The battery of our drone slides in from the tail. I need the cover behind it, opened by hand several times a day; 100 a year.

Datum: aircraft centre on the ground, x forward, z up, symmetrical in y. The frame's rear face is at x -115, y ±82, from z 356 up to the body at 503. It has M4 inserts at y ±74, z 400 and holes 6.4 wide, 9 deep, at y ±74, z 482. A loading lip, y ±60, sticks out at the bottom to x -137.

The battery (5.4 kg) ends at x -144, from z 359 to 463; its pull loop reaches x -153. It must be held forward through a foam pad of 100 x 20 x 5, squeezed by about a third. The power plug, y ±13, z 473 to 491, ends at x -161 when home and up to 15 further back when not. Nobody should be able to fly with it half in. Loose screws get lost on roofs.

Two pegs and two thumb screws make it quick: the cover hangs on 6 mm pegs in the upper holes, and the captive screws below pull it shut. They run in bosses of 12, and an insert in each boss's mouth keeps the screw from falling out.

A battery of 5.4 kg pushes back with 53 N per g. A thin shell would bulge, so a beam runs from boss to boss behind the pad and takes this straight to the screws. It stands 3.5 behind the battery, which squeezes the 5 mm foam by 30%.

The back slopes from x -150 at the bottom to -168 at the top, close behind the plug. Only 2.3 mm is left there, so a plug further out than that keeps the cover from shutting.

Walls are 2 thick, and the floor is cut out for the lip. Beam, bosses and hollow shell come out of the powder in one piece. Paint seals the nylon.

CAD program (build123d, mm):

```python
"""Tail cover."""

from build123d import *

M4_CLEAR = 4.5
CRADLE_LOW = 356
CRADLE_FLOOR = 3
CRADLE_REAR = -115
COVER_WALL = 2
POST_Y = 74
BATTERY, BATTERY_FRONT, BAY_PLAY = (206, 126, 104), 62, 3  # twelve pouch cells under their protection board; room to swell
BATTERY_Z = CRADLE_LOW + CRADLE_FLOOR
BATTERY_REAR = BATTERY_FRONT - BATTERY[0]
TRAY_LIP = (-137, 60)
COVER_Y, COVER_TOP, COVER_REAR, THUMB_Z, THUMB_SEAT = 92, 495, (-150, -168), 400, -158
PAD_SIZE = (100, 20, 5)
PAD_GAP = 3.5
PAD_X = BATTERY_REAR - PAD_GAP
PEG_D, PEG_L, PEG_Z, INSERT_D, INSERT_L = 6, 8.5, 482, 5, 8  # the tail cover hangs on two pegs


def rounded(corners):
    """A polygon of (x, y) or (x, y, radius) corners."""
    with BuildSketch(mode=Mode.PRIVATE) as sketch:
        turn = sum(a[0] * b[1] - a[1] * b[0] for a, b in zip(corners, corners[1:] + corners[:1]))
        Polygon(*[c[:2] for c in (corners if turn > 0 else corners[::-1])], align=None)
        for x, y, *radius in corners:
            if radius:
                fillet(sketch.vertices().sort_by_distance((x, y, 0))[0], radius[0])
    return sketch.sketch


def symmetric(half):
    """The whole outline from its corners on the +y side."""
    return rounded(half + [(x, -y, *radius) for x, y, *radius in half[::-1]])


def bore(d, places, plane, depth):
    """Round holes (or bosses) from a plane along its normal."""
    with BuildSketch(plane, mode=Mode.PRIVATE) as sketch:
        with Locations(*places):
            Circle(d / 2)
    return Part() + [Solid.extrude(face, plane.z_dir * depth) for face in sketch.sketch.faces()]


def level(z):
    return Plane.XY.offset(z)


def across(x):
    """A plane square to x; its sketch axes are y and z."""
    return Plane.YZ.offset(x)


def block(x0, x1, y0, y1, z0, z1):
    return Solid.make_box(x1 - x0, y1 - y0, z1 - z0, Plane((x0, y0, z0)))


BAY_Y = BATTERY[1] / 2 + BAY_PLAY


def tail_body(wall):
    """The tail cover's outside, or with a wall the room in it."""
    plans = [level(z) * symmetric([(CRADLE_REAR - wall, COVER_Y - wall, 3 - wall), (x + wall, COVER_Y - wall, 14 - wall)])
             for x, z in zip(COVER_REAR, (CRADLE_LOW + wall, COVER_TOP - wall))]
    return Solid.make_loft([plan.wire() for plan in plans], ruled=True)


w, thumbs = COVER_WALL, [(y, THUMB_Z) for y in (POST_Y, -POST_Y)]
with BuildPart(mode=Mode.PRIVATE) as beam:  # carries the battery's pad from boss to boss
    add(block(COVER_REAR[1], PAD_X, -POST_Y, POST_Y, THUMB_Z - PAD_SIZE[1] / 2, THUMB_Z + PAD_SIZE[1] / 2))
    add(tail_body(1), mode=Mode.INTERSECT)
with BuildPart() as part:
    add(tail_body(0))
    fillet(part.edges().group_by(Axis.Z)[0], 2)
    add(tail_body(w), mode=Mode.SUBTRACT)
    add(block(CRADLE_REAR - 5, CRADLE_REAR, -BAY_Y, BAY_Y, CRADLE_LOW + w, COVER_TOP - w), mode=Mode.SUBTRACT)
    add(bore(12, thumbs, across(THUMB_SEAT), CRADLE_REAR - THUMB_SEAT))
    add(beam.part)
    add(bore(M4_CLEAR, thumbs, across(THUMB_SEAT), CRADLE_REAR - THUMB_SEAT), mode=Mode.SUBTRACT)
    add(bore(INSERT_D, thumbs, across(THUMB_SEAT), INSERT_L + 1), mode=Mode.SUBTRACT)  # keeps the thumb screw captive
    add(block(TRAY_LIP[0] - 0.5, CRADLE_REAR, -TRAY_LIP[1] - 0.5, TRAY_LIP[1] + 0.5, CRADLE_LOW, BATTERY_Z), mode=Mode.SUBTRACT)
    add(bore(PEG_D, [(y, PEG_Z) for y, _ in thumbs], across(CRADLE_REAR), PEG_L))
    chamfer(part.edges().group_by(Axis.X)[-1], 1)

result = part.part
```
